The belt of a track unit is kept taut by a sliding idler. Two of these plates, one on each flank of a 90 mm square tongue, hold the idler wheels to the tongue.

Take the idler axis as datum. A spindle shank of 60 mm diameter sits there. The tensioning ram's 40 mm pin crosses 105 mm inboard at the same height. The tongue is centred on that height and ends 75 mm outboard of the axis. The track frame's own plates lie in the same plane and begin 220 mm inboard. For a belt change the idler moves 70 mm towards them.

Each plate carries 18 kN from its wheel, acting 129 mm out from the plate's outer face, and half of the ram's 45 kN. Mud and stones get everywhere. We need 320 a year.

The wheel overhangs, so at the tongue's face its 18 kN × (129 + 20) mm = 2.7 kNm tries to peel the plate off. Over the tongue's 90 mm height that is a pull of 30 kN at the upper or lower weld.

The belt answers the ram, so it also pulls each wheel inboard with 22.5 kN on the same lever: 22.5 kN × 149 mm = 3.4 kNm tries to swing the plate's outboard end off the tongue. The two long welds have about 140 mm of useful length, so at their outboard ends that is 3,350,000 / (2 × 140² / 6) = 510 N/mm. The 30 kN adds 30,000 / 140 = 210 N/mm. The welds therefore need a throat of 5 mm, which sees 720 / 5 = 144 MPa, where a fillet weld on S355 may bear some 240.

I use 20 mm S355 plate, laser-cut, with the two holes 0.3 mm over the shank and the pin. The outline is a belt round two circles. A 75 mm radius at the spindle stands 30 mm above and below the tongue, which gives a ledge for the long fillet welds, and it ends flush with the tongue outboard. A 45 mm radius at the ram pin leaves 25 mm of steel round the hole, where the bearing stress is only 22,500 / (40 × 20) = 28 MPa.

The inner end lies 150 mm from the datum. Drawn back by 70 mm, it just meets the track frame's plates, so that is the end of the stroke.

The part in CadQuery (millimetres):

```python
"""Fork plate, drawn where it sits in the track unit: y runs from the drive wheel's hub, z from the floor, x from the plate's middle.
The idler axis lies at y = -860, z = 300, and inboard is +y."""

import cadquery as cq
from math import acos, cos, degrees, dist, radians, sin


def polar(radius, angle, about=(0, 0)):
    return (about[0] + radius * cos(radians(angle)), about[1] + radius * sin(radians(angle)))


LOOSE = 0.3
CARCASS = 35
TREAD_H = 45
BELT_T = CARCASS + TREAD_H
IDLER_R = 220
IDLER_Y = (-860, 660)
IDLER_Z = BELT_T + IDLER_R
TRACK_T = 20
RAM_Y = (-755, -170)
RAM_PIN = 40
STUB_SHANK = 60

t = TRACK_T
idler, idler_end = (IDLER_Y[0], IDLER_Z), 75
ram, ram_end = (RAM_Y[0], IDLER_Z), 45
# The straight edges touch both round ends at this angle from +y
touch = degrees(acos((idler_end - ram_end) / dist(idler, ram)))

result = (
    cq.Workplane("YZ")
    .moveTo(*polar(idler_end, touch, idler))
    .threePointArc(polar(idler_end, 180, idler), polar(idler_end, -touch, idler))
    .lineTo(*polar(ram_end, -touch, ram))
    .threePointArc(polar(ram_end, 0, ram), polar(ram_end, touch, ram))
    .close()
    .moveTo(*idler)
    .circle((STUB_SHANK + LOOSE) / 2)
    .moveTo(*ram)
    .circle((RAM_PIN + LOOSE) / 2)
    .extrude(t / 2, both=True)
)
```
